A robot's hand lifts crates by their rims. On each side a beam moves in, and three of these parts hang from it and go under the rim.

Datum: the beam's inner face and its top edge. The beam is 60 high, with M8 threads 25 below the top, 60 apart. The rim's underside lies 175 below the top. When gripped, the rim's edge stands 10 from the face, against a rubber pad 40 high, which is cut to suit and glued on just above the rim's support. With the jaw open, the widest crate's edge stands 38 away. Carry at least 12 of the rim, and clear it by at least 10 when open.

A row of 55 kg rests on six of them. In an emergency stop the crates push one outward with up to 930 N, at 150 below the top. Crates are wet and get washed. 900 a year.

The outward push decides the thickness. The plate leans on the beam's lower edge, 90 above the push: 930 x 90 = 84 N m. A strip 130 wide and 5 thick has 542 mm³, so it sees 155 MPa. At 4 mm it would be 241, above the yield of stainless 304, about 205. The crates' weight, 90 N on each, hardly counts.

The lip reaches 25 from the beam's face. It carries 15 of the rim when shut and clears the widest crate by 13 when open. Its upper side lies at 175 and the whole part is 180 high.

One bend makes it, with an inside radius of 5, equal to the thickness. Two holes of 9 take M8 screws.

Cut by laser and bent on the brake, it needs no tool of its own. Stainless steel needs no paint, which the rims would soon scrape off.

CAD program (CadQuery, mm):

```python
"""Finger. A plate that hangs from the jaw beam; its lip goes under the crate's rim.

It is drawn lying down: z = 0 is the beam's inner face, y = 0 the beam's top edge, and y runs up.
"""

import cadquery as cq


def grid(xs, ys):
    return [(x, y) for x in xs for y in ys]


CLEAR = {3: 3.4, 4: 4.5, 5: 5.5, 6: 6.6, 8: 9, 10: 11, 12: 13.5, 16: 17.5, 20: 22}
FINGER_W = 130
FINGER_T = 5
FINGER_H = 180
FINGER_R = 5
FINGER_LIP = 25
FINGER_SCREWS = grid((-30, 30), [-25])

finger = (
    cq.Workplane("YZ")
    .polyline([
        (0, 0),
        (0, FINGER_T),
        (FINGER_T - FINGER_H, FINGER_T),
        (FINGER_T - FINGER_H, FINGER_LIP),
        (-FINGER_H, FINGER_LIP),
        (-FINGER_H, 0),
    ])
    .close()
    .extrude(FINGER_W / 2, both=True)
    .edges(cq.selectors.NearestToPointSelector((0, -FINGER_H, 0)))
    .fillet(FINGER_R + FINGER_T)
    .edges(cq.selectors.NearestToPointSelector((0, FINGER_T - FINGER_H, FINGER_T)))
    .fillet(FINGER_R)
)
screws = (
    cq.Workplane("XY")
    .pushPoints(FINGER_SCREWS)
    .circle(CLEAR[8] / 2)
    .extrude(2 * FINGER_T, both=True)
)

result = finger.cut(screws)
```
